Small air cylinder, 12 mm bore, greased at assembly: it needs a guide for its 5.93 mm ground stainless rod where the rod leaves the bore. The same part has to stop the piston at the end of its outward stroke.

A pocket, 9 mm across and 4 mm deep, opens from the bottom of the bore; take that bottom as datum. A 1.2 mm air hole enters through the bore's wall, centred 1 mm above the datum. Air from it must reach the piston while it rests on your part. The piston is 11.7 mm across and must stop 1.5 mm above the datum. A rod seal sits beyond the pocket. Air pushes the piston against the stop with 90 N at 8 bar, every cycle. 384 a year.

One flanged bush does both jobs. Phosphor bronze runs well on ground stainless with grease and stands repeated blows from the piston. It is a simple turned part, made complete from bar.

The 6 mm bore gives the rod 0.07 mm of play, less the little that pressing in closes it. The shank is 4 mm long and 9.04 mm across, a light press in the pocket. That is enough, because the piston's blows push the flange onto its shoulder. A 0.3 mm chamfer starts it straight.

The 1.5 mm flange sets the stop. It lies right across the air hole, so it can't fill the bore: at 10.5 mm across it leaves a 0.75 mm gap all round for the air. The ring of piston and seal outside the flange has 26.5 mm², so 6 bar starts it with 16 N even if the two faces seal against each other. The flange face has 58 mm², and 90 N presses it with 1.6 MPa.

The model, in CadQuery:

```python
"""Rod bush. The flange's underside, which sits on the datum, is z = 0. The shank points along +z, into the pocket, so the brief's "above" is -z here."""

import cadquery as cq

TIGHT = 0.04
ROD_D = 6
BUSH_D, BUSH_L, BUSH_FLANGE_D, BUSH_FLANGE = 9, 4, 10.5, 1.5
bore = ROD_D
d = BUSH_D
length = BUSH_L
flange_d = BUSH_FLANGE_D
flange = BUSH_FLANGE

shank = cq.Workplane("XY").circle((d + TIGHT) / 2).extrude(length).faces(">Z").edges().chamfer(0.3)

result = (
    shank
    .union(cq.Workplane("XY").circle(flange_d / 2).extrude(-flange))
    .cut(cq.Workplane("XY", origin=(0, 0, -flange)).circle(bore / 2).extrude(flange + length))
)
```
